Each chiller has an air-cooled condenser with four rows of copper tube. Design the finning for one row; all four should be the same part.

A row has 12 level tubes, 22 mm apart. They are laced in at 7.94 mm diameter and then expanded to 8.25. Rows follow each other every 19.05 mm in the direction of the air, and each is shifted 11 mm in height against the last. End plates stand 160.2 mm apart. The air duct is 275 mm high and should be filled, so that no air slips past; in one row the top tube lies 11 mm below the duct's top, in the next 22 mm.

A row sheds about 510 W into 490 m³/h of filtered room air. We expect to need at least 0.7 m² of surface in a row. 6,000 rows a year.

Surface, low air resistance and a firm grip on the tubes decide this part. Pressed strips of aluminium 3003-H14, 0.15 mm thick, 19 mm wide and 275 mm long, conduct well and are cheap at 480,000 strips a year.

A stack has 80 fins at 2 mm pitch and fills the 160 mm between the plates. Less the holes, each offers about 9,090 mm² on its two faces, so a row has 0.73 m².

Each hole has a collar that reaches the next fin. It sets the pitch without spacers and gives the tube a long contact. The 8.2 mm hole lets the tube in with 0.26 mm of play; expansion then presses it in by 0.05 mm.

The tool gives the last fin its collars too, and they stand out towards the end plate. 81 fins would therefore stack to 162 mm, 1.8 mm too long for the end plates; 80 stack to 160 mm and leave 0.2 mm of play.

The end holes lie 11 mm from one end and 22 mm from the other. Turned end for end, the same fin gives the 11 mm stagger, so one tool serves all rows.

The model, in CadQuery:

```python
"""Fins for one row. The tubes run along z; y is height, from the middle of the duct."""

import cadquery as cq

TUBE_HOLE = 8.2
TUBE_PITCH = 22
LEVELS = 12
FIN_W = 19
FIN_T = 0.15
FIN_PITCH = 2
FINS = 80
COIL_W, COIL_H = FINS * FIN_PITCH, (LEVELS + 0.5) * TUBE_PITCH
FIN_HOLES = [(0, (level + 0.5) * TUBE_PITCH - COIL_H / 2) for level in range(LEVELS)]

fins = (
    cq.Workplane("XY")
    .pushPoints([(0, 0, k * FIN_PITCH) for k in range(FINS)])
    .box(FIN_W, COIL_H, FIN_T, centered=(True, True, False))
)

# each fin's collars reach the next, and the last fin's the end plate
collars = (
    cq.Workplane("XY")
    .pushPoints(FIN_HOLES)
    .circle(TUBE_HOLE / 2 + FIN_T)
    .extrude(COIL_W)
)
holes = cq.Workplane("XY").pushPoints(FIN_HOLES).circle(TUBE_HOLE / 2).extrude(COIL_W)

result = fins.union(collars).cut(holes)
```
